At each pivot of a pool cleaner's handle, the owner presses a thumb-sized button to free a lock, then slides the pivot along. Design the button.

Measure inward from the outer face of the handle's boss, which has a 28 mm hole. Behind it is a fixed barrel whose bore narrows from 28.2 mm at the face to 27.7 mm at 26 mm depth. Four stops in the barrel, close to its wall, stand at 20.2 mm. A spring on the axis, 8 mm across, has its outer end at 12.2 mm; it pushes with about 6 N at rest and 13 N when pressed.

The lock is a steel pin on the same axis. It has an M5 thread 12 mm long, and its shoulder meets the button at 12.2 mm. Travel is 8 mm. The pin also keeps the button from coming out. Expect sun, pool water, sand and wet thumbs. 40,000 a year.

The button is a guided piston as much as a thumb pad, so I give it a long skirt. It is 27.3 mm across at the inner end, with about 0.6 mm of play at rest: free enough for sand, close enough not to jam when pressed off-centre. The skirt's end lies at 12.2 mm and meets the stops after 8 mm.

The crown is domed, at a radius of 22 mm, and stands 14 mm out of the boss. Fully pressed, it is still 6 mm proud, so the thumb never has to follow it into the hole.

A post in the middle, 9.4 mm across at its end, does two jobs. The spring bears on its end face, and the lock pin screws into it. The M5 thread is 16 mm deep, more than the pin needs, so the shoulder seats first.

I mould it in ASA for the sun, with 2.2 mm walls and a cored hole. The thread is drilled and tapped afterwards, which keeps an unscrewing core out of the tool.

CAD program (CadQuery, mm):

```python
"""Button. z runs outward along its axis, and the outer face of the handle's boss lies at z = 247."""

import math
import cadquery as cq

DRAFT = 0.6
SPRING_FITTED = 25
POCKET_W = 209.8
BUTTON_D = 27
BUTTON_W = (POCKET_W + SPRING_FITTED, 261)


def pin(d, z0, z1, draft=DRAFT):
    """A boss or core pin, d across at z0, which narrows toward z1."""
    length = abs(z1 - z0)
    end_radius = d / 2 - length * math.tan(math.radians(draft))
    return cq.Workplane(
        obj=cq.Solid.makeCone(d / 2, end_radius, length, cq.Vector(0, 0, z0), cq.Vector(0, 0, z1 - z0))
    )


def turned(*points):
    """A solid of revolution about z: the outline as (radius, z)."""
    return cq.Workplane("XZ").polyline(points).close().revolve(360, (0, 0, 0), (0, 1, 0))


BUTTON_SEAT_W = BUTTON_W[0]
BUTTON_TAP, BUTTON_DRILL = 16, 19  # depths for the lock pin


def button_core():
    return pin(3.9, BUTTON_SEAT_W, BUTTON_W[1] - 2.4)


def button_thread():
    return turned(
        (0, 0), (2.5, 0), (2.5, BUTTON_TAP), (2.1, BUTTON_TAP), (2.1, BUTTON_DRILL - 1.25), (0, BUTTON_DRILL)
    ).translate((0, 0, BUTTON_SEAT_W))


def domed(less):
    """The button's domed body, with its wall and dome set in by less."""
    r, (low, top), dome = BUTTON_D / 2, BUTTON_W, 22
    radius, fillet = dome - less, 6.5 - less
    foot_r, rim_r = r + 0.15 - less, r - 0.25 - less
    centre_z = top - dome
    rim_z = centre_z + math.sqrt(radius**2 - rim_r**2)

    # the fillet between wall and dome, by angles about the dome's centre
    lean = math.atan2(foot_r - rim_r, rim_z - low)
    wall = rim_r * math.cos(lean) + (rim_z - centre_z) * math.sin(lean)
    angle = lean + math.acos((wall - fillet) / (radius - fillet))
    middle = (angle + math.pi / 2) / 2

    def polar(distance, a):
        return distance * math.cos(a), centre_z + distance * math.sin(a)

    x, z = polar(radius - fillet, angle)
    return (
        cq.Workplane("XZ")
        .moveTo(0, low)
        .lineTo(foot_r, low)
        .lineTo(x + fillet * math.cos(lean), z + fillet * math.sin(lean))
        .tangentArcPoint(polar(radius, angle), relative=False)
        .threePointArc(polar(radius, middle), (0, top - less))
        .close()
        .revolve(360, (0, 0, 0), (0, 1, 0))
    )


def make_button():
    top = BUTTON_W[1]
    post = turned((0, BUTTON_SEAT_W), (4.7, BUTTON_SEAT_W), (5, top - 1.8), (0, top - 1.8))
    return domed(0).cut(domed(2.2)).union(post).cut(button_thread()).cut(button_core())


result = make_button()
```
